Each of a robot's three slides finds its zero when a tongue on the carriage enters an optical sensor on the end wall; 1200 tongues are needed a year. The sensor's slot is 5 mm wide. Its mouth is 15 mm from the wall, its bottom 6 mm, and its light beam 2 mm inside the mouth. The carriage's end face is 7 mm high and has two M3 threads, 11 and 18 mm to one side of the slot's middle. It meets a rubber stop 21 mm from the wall and can squeeze it by 3.6 mm. The sensor must switch 2 mm before that stop, and nothing may strike it even in a crash. The sensor's raised fork reaches 6.5 mm either side of the slot's middle.

The distances fix the reach. Two millimetres before the stop, the carriage is 23 mm from the wall and the tip must be at 13 mm, so the tongue stands out 10 mm. In a crash the tip goes to 7.4 mm, still 1.4 mm clear of the slot's bottom.

An L from 1 mm steel sheet does this with one fold. It leaves 2 mm of air on each side in the slot, is opaque, and survives a knock that would snap plastic. The foot is 22.5 mm long and 7 mm wide, flush with the carriage's face. Its two 3.4 mm holes lie far enough out for the screw heads to pass beside the sensor's fork, and two screws stop it from turning. It is laser cut, folded, tumbled and zinc plated. The same piece fits all three slides.

The part in CadQuery (millimetres):

```python
"""Home flag."""

import cadquery as cq

CLEAR = {3: 3.4, 4: 4.5, 5: 5.5, 6: 6.6}  # ISO 273 clearance holes
FLAG_T, FLAG_L, FLAG_H, FLAG_HOLES = 1, 10, 7, (11, 18)  # trips the sensor 2 before the buffer; its screws pass beside the sensor's prong

flag = (
    cq.Workplane("YZ")
    .polyline([
        (-FLAG_T / 2, 0),
        (FLAG_HOLES[1] + 4, 0),
        (FLAG_HOLES[1] + 4, FLAG_T),
        (FLAG_T / 2, FLAG_T),
        (FLAG_T / 2, FLAG_L),
        (-FLAG_T / 2, FLAG_L),
    ])
    .close()
    .extrude(FLAG_H / 2, both=True)
)

# bent with radius t inside, 2 t outside
flag = flag.edges("|X").edges("<Y").edges("<Z").fillet(2 * FLAG_T)
flag = (
    flag.edges("|X")
    .edges(cq.selectors.NearestToPointSelector((0, FLAG_T / 2, FLAG_T)))
    .fillet(FLAG_T)
)

flag = (
    flag.copyWorkplane(cq.Workplane("XY", origin=(0, 0, FLAG_T)))
    .pushPoints([(0, v) for v in FLAG_HOLES])
    .hole(CLEAR[3], FLAG_T)
)

result = flag
```
